- Closes the top of a hollow plinth round a tank's filler neck, on a firefighting robot.
- Plinth: upright square steel tube, 150 × 150 × 3, with 12 mm outside corners. Its level top edge and its axis are the datum.
- Neck: 60 mm across, on the same axis. It stands on the tank, and the plinth on the body, so the two are not quite in line.
- The filler cap on the neck is 94 mm across; its rim ends 5 mm above the plinth's edge.
- Load: the spout of a full can rests on the lid, 250 N.
- Rain, hose water, spilt fuel or oil.
- 40 a year.

The cap's rim leaves only 5 mm over the plinth. A flat 3 mm lid, laid on the tube's edge, keeps 2 mm free, so the cap can still be turned.

Its outline repeats the tube's, 150 mm square with 12 mm corners, and one weld runs round the outside edge where it can be reached and ground. A lid set inside the tube would make a trough for spilt fuel.

The hole is 63 mm, 1.5 mm clear of the neck all round. That is little for two separate weldments, so the body has to be lined up on the neck. A larger hole would leave a wider joint to seal; this one lies well under the 94 mm cap.

The cap is off while a can is poured, though. Fuel or oil that runs down the neck would then go through an open gap and the plinth, which is open below, into the engine's bay, where it can catch fire. So the 1.5 mm gap is filled all round, over the lid's full 3 mm, with polysulphide sealant, which stays elastic and withstands diesel and hydraulic oil. It is pressed in from above once the body is lined up, struck off flush to keep the 2 mm under the cap, and cured before the tank is first filled. Whenever the body or the tank comes off, it has to be cut and renewed.

A can on the hole's edge bends a 63 mm strip over 40 mm: 10 N m, about 106 MPa. S235 bears that. It is laser-cut, and powder-coated with the plinth.

The part in build123d (millimetres):

```python
"""Plinth lid."""

import math
from build123d import *

PLINTH = 150
PLINTH_WALL = 3
PLINTH_CORNER = 12
NECK_D = 60


def shape(outline, radius=0):
    """A flat face from its corners; a third number rounds that corner."""
    face = Face(Wire.make_polygon([p[:2] for p in outline]))
    for p in outline:
        if r := p[2] if len(p) > 2 else radius:
            face = face.fillet_2d(r, [min(face.vertices(), key=lambda v: math.dist((v.X, v.Y), p[:2]))])
    return face


def box(u0, u1, v0, v1):
    return [(u0, v0), (u1, v0), (u1, v1), (u0, v1)]


def disc(d, centre=(0, 0)):
    return Face(Wire.make_circle(d / 2, Plane(origin=centre)))


def slab(plane, outline, thick, cut=(), radius=0, mode=Mode.ADD):
    """Extrudes an outline, less the faces that lie inside it."""
    face = outline if isinstance(outline, Face) else shape(outline, radius)
    face = Face(face.outer_wire(), [c.outer_wire() for c in cut])
    add(Solid.extrude(plane * face, plane.z_dir * thick), mode=mode)


def drill(places, d, depth, start=-0.5):
    """A hole along the shank of each screw, from start to depth under its head."""
    add([Solid.make_cylinder(d / 2, depth - start, Plane(origin=(0, 0, -depth))).moved(p) for p in places], clean=False, mode=Mode.SUBTRACT)


def flat(plane, outline, thick, cut=(), radius=0, holes=()):
    """A plain plate; holes are (places, diameter, depth) for its screws."""
    with BuildPart() as plate:
        slab(plane, outline, thick, cut, radius)
        for row in holes:
            drill(*row)
    return plate.part


half = PLINTH / 2

# The gap round the neck is filled with sealant once the body is lined up
result = flat(Plane.XY, box(-half, half, -half, half), PLINTH_WALL, [disc(NECK_D + 3)], PLINTH_CORNER)
```
